We need the body of a 250 W cabinet heater: it takes heat from a flat element, gives it to air blown up through it, and carries everything else. 20,000 a year. Heights are from its foot, offsets from the vertical axis.

- Element: 55 wide, 2.4 thick, up to 133 high, heated from 21 to 128. It must be squeezed evenly over its width and never released. Below 16 it carries bare live rivets and welds that need 3 mm of air; its leads leave at the front.
- Fan below: 80 square, duct 76, four M4 thread-forming screws on a 71.5 square, reaching 11.5 in.
- Rail clip on one side: 38 wide, one M4 screw at 76; it must not turn.
- Earth lug on the front: clinch nut, hole 5.4, 13 off the axis, at 15.
- Thermal cut-out: 5.1 x 7.6 x 22.
- No 12.5 mm ball may enter from above. Height limit 150.

Even, permanent squeeze without screws through the heated area suggests one hollow section pressed shut on the element. Aluminium 6063-T6 extrudes into thin fins; that it folds without cracking must be checked on first parts.

Two 2.5 mm webs, 56 wide, face a 2.4 mm slot. V folds in front and back walls, rounded to 1.5, are the only link between the halves, so they yield first. Three fins per web run to the side wall and carry the clamping force. Two short ones stop at 26, where no 12.5 mm ball passes. Unpressed, the webs carry a 0.1 crown and the ports sit 0.2 further out.

The screw ports are 3.6 in bore, each open to the inside through a 1.8 slit. The cut-out slides into one of four C channels. A seat 38.6 wide and 0.6 deep stops the clip turning, and a pad behind it lengthens the M4 thread.

Milling adds a relief 12 wide and 20 high, which leaves air round the live joints and lets the leads out, and a flat for the earth lug.

CAD program (CadQuery, mm):

```python
"""Profile."""

import cadquery as cq

FAN_H = 38
FAN_PITCH = 71.5
FAN_Z = 6
CORNERS = [(i * FAN_PITCH / 2, j * FAN_PITCH / 2) for i in (-1, 1) for j in (-1, 1)]
SIDE, LENGTH, SKIN, CORNER_R, ROOT_R = 80, 136, 2.3, 3, 0.5
HALF, INSIDE = SIDE / 2, SIDE / 2 - SKIN
FOOT_Z = FAN_Z + FAN_H
WEB_T, WEB_W = 2.5, 56
FIN_T, FIN_PITCH, FIN_TIP, ELBOW = 1.7, 9, 26, 21  # no 12.5 ball enters (IP20)
FOLD_W, FOLD_DEPTH, FOLD_R = 8.6, 4.5, 1.5
FLUTE_W, FLUTE_DEPTH, FLUTE_PITCH, FIRST_FLUTE = 4, 0.6, 8, 9
PORT_D, PORT_BOSS, PORT_SLIT = 3.6, 7.4, 1.8  # the small hollows beside each port are open slits
SEAT_X = HALF - FLUTE_DEPTH
PAD_T, PAD_W = 5.5, 8
HOLDER_T, HOLDER_W, HOLDER_MOUTH = 5.5, 8, 4.4
HOLDER_X, HOLDER_Y = INSIDE - HOLDER_T / 2, 2 * FIN_PITCH + (FIN_T + HOLDER_W) / 2
M4 = 4
M4_CORE = 3.3
THREAD_DEPTH = 9
CHANNEL_W, CHANNEL_H, CHANNEL_REACH = 12, 20, 27  # milled way for the leads
EARTH_X, EARTH_UP, CLINCH_HOLE = FIRST_FLUTE + FLUTE_PITCH / 2, 15, 5.4
CARD_T = 1
SHEET_T = 0.5
COIL_WIRE = 0.2
SLOT = CARD_T + 2 * (COIL_WIRE + SHEET_T)
RAIL_Z = 120
CLIP_W = 38


def bar(x0, x1, width, *rows):
    """Full-length bars from x0 to x1, one centred on each row in y."""
    points = [((x0 + x1) / 2, y) for y in rows]
    return cq.Workplane("XY").pushPoints(points).rect(x1 - x0, width).extrude(LENGTH)


def is_sharp(edge, outline):
    """Whether the outline has a corner at the foot of this upright edge."""
    foot = cq.Vector(edge.Center().x, edge.Center().y, 0)
    a, b = [e.tangentAt(t) for e in outline for t in (0, 1) if (e.positionAt(t) - foot).Length < 1e-4]
    return a.cross(b).Length > 0.1


def profile_section():
    """Two finned halves joined by V folds. A press on the corners closes the folds 0.8 past touch,
    whatever slot and element measure; walls and fins stay sprung and hold the webs on it with 2 kN."""
    root, mouth, depth = SLOT / 2, FOLD_W / 2, FOLD_DEPTH
    half = (
        cq.Workplane("XY")
        .rect(SIDE, SIDE)
        .extrude(LENGTH)
        .edges("|Z")
        .fillet(CORNER_R)
        .cut(bar(-INSIDE, INSIDE, 2 * INSIDE, 0))
        .cut(bar(-HALF - 1, mouth, SIDE + 2, 0))
    )

    # the outer fins turn to the front and back walls
    elbow_y = (INSIDE + WEB_W / 2) / 2
    elbows = (
        bar(root, ELBOW, 2 * INSIDE, 0)
        .cut(bar(root, ELBOW, WEB_W - 2 * FIN_T, 0))
        .cut(bar(root, ELBOW - FIN_T, INSIDE - WEB_W / 2, -elbow_y, elbow_y))
    )
    short_fins = (
        cq.Workplane("XY")
        .pushPoints([((root + FIN_TIP) / 2, y) for y in (-FIN_PITCH, FIN_PITCH)])
        .slot2D(FIN_TIP - root, FIN_T)
        .extrude(LENGTH)
    )
    half = (
        half.union(elbows)
        .union(bar(root, root + WEB_T, WEB_W, 0))
        .union(bar(root, INSIDE, FIN_T, -2 * FIN_PITCH, 0, 2 * FIN_PITCH))
        .union(short_fins)
        .union(bar(INSIDE - PAD_T, INSIDE, PAD_W, 0))  # pad for the clip's screw
    )

    # C channels; one holds the cut-out
    holders = (
        cq.Workplane("XY")
        .pushPoints([(HOLDER_X, -HOLDER_Y), (HOLDER_X, HOLDER_Y)])
        .rect(HOLDER_T + 2 * FIN_T, HOLDER_W + 2 * FIN_T)
        .extrude(LENGTH)
        .edges("|Z")
        .fillet(1.5)
    )
    half = (
        half.union(holders)
        .cut(bar(INSIDE - HOLDER_T, INSIDE, HOLDER_W, -HOLDER_Y, HOLDER_Y))
        .cut(bar(HOLDER_X - HOLDER_T, HOLDER_X, HOLDER_MOUTH, -HOLDER_Y, HOLDER_Y))
    )

    # screw ports, open to the inside
    port_x, port_y = CORNERS[3]
    bosses = (
        cq.Workplane("XY")
        .pushPoints(CORNERS[2:])
        .rect(PORT_BOSS, PORT_BOSS)
        .extrude(LENGTH)
        .edges("|Z")
        .fillet(1.2)
    )
    ports = cq.Workplane("XY").pushPoints(CORNERS[2:]).circle(PORT_D / 2).extrude(LENGTH)
    half = half.union(bosses).cut(ports).cut(bar(port_x - PORT_BOSS, port_x, PORT_SLIT, -port_y, port_y))

    outline = half.faces("<Z").edges().vals()
    half = (
        half.edges("|Z")
        .filter(lambda e: e.Center().x > mouth + 1 or abs(e.Center().y) < INSIDE - 1)
        .filter(lambda e: is_sharp(e, outline))
        .fillet(ROOT_R)
    )

    flutes = (
        cq.Workplane("XY")
        .pushPoints([(FIRST_FLUTE + k * FLUTE_PITCH, y) for k in range(4) for y in (-HALF, HALF)])
        .rect(FLUTE_W, 2 * FLUTE_DEPTH)
        .extrude(LENGTH)
    )
    half = (
        half.cut(flutes)
        .cut(bar(SEAT_X, HALF + FLUTE_DEPTH, FLUTE_W, *[k * FLUTE_PITCH for k in range(-4, 5)]))
        .cut(bar(SEAT_X, HALF + FLUTE_DEPTH, CLIP_W + 0.6, 0))  # the seat keeps the clip from turning
    )

    fold = (
        cq.Workplane("XY", origin=(0, HALF, 0))
        .polyline([(mouth, 0), (0, -depth), (-mouth, 0), (-mouth, -SKIN), (0, -depth - SKIN), (mouth, -SKIN)])
        .close()
        .extrude(LENGTH)
        .edges("|Z")
        .filter(lambda e: abs(e.Center().x) < 0.1)
        .fillet(FOLD_R)  # the folds bend here
    )
    return half.mirror("YZ", union=True).union(fold).union(fold.mirror("XZ"))


channel = (
    cq.Workplane("XY", origin=(0, -CHANNEL_REACH / 2, 0))
    .slot2D(3 * CHANNEL_REACH + CHANNEL_W, CHANNEL_W, 90)
    .extrude(CHANNEL_H)
)
# flat seat for the earth lug
earth_seat = (
    cq.Workplane("XY", origin=(EARTH_X, -HALF, 0))
    .rect(FLUTE_PITCH, 2 * FLUTE_DEPTH)
    .extrude(CHANNEL_H)
)

profile = (
    profile_section()
    .cut(channel)
    .cut(earth_seat)
    .copyWorkplane(cq.Workplane("XZ", origin=(EARTH_X, -HALF, EARTH_UP)))
    .hole(CLINCH_HOLE, SKIN)
    .copyWorkplane(cq.Workplane("YZ", origin=(SEAT_X, 0, RAIL_Z - FOOT_Z)))
    .cboreHole(M4_CORE, M4, THREAD_DEPTH, THREAD_DEPTH + 1.5)
)

result = profile
```
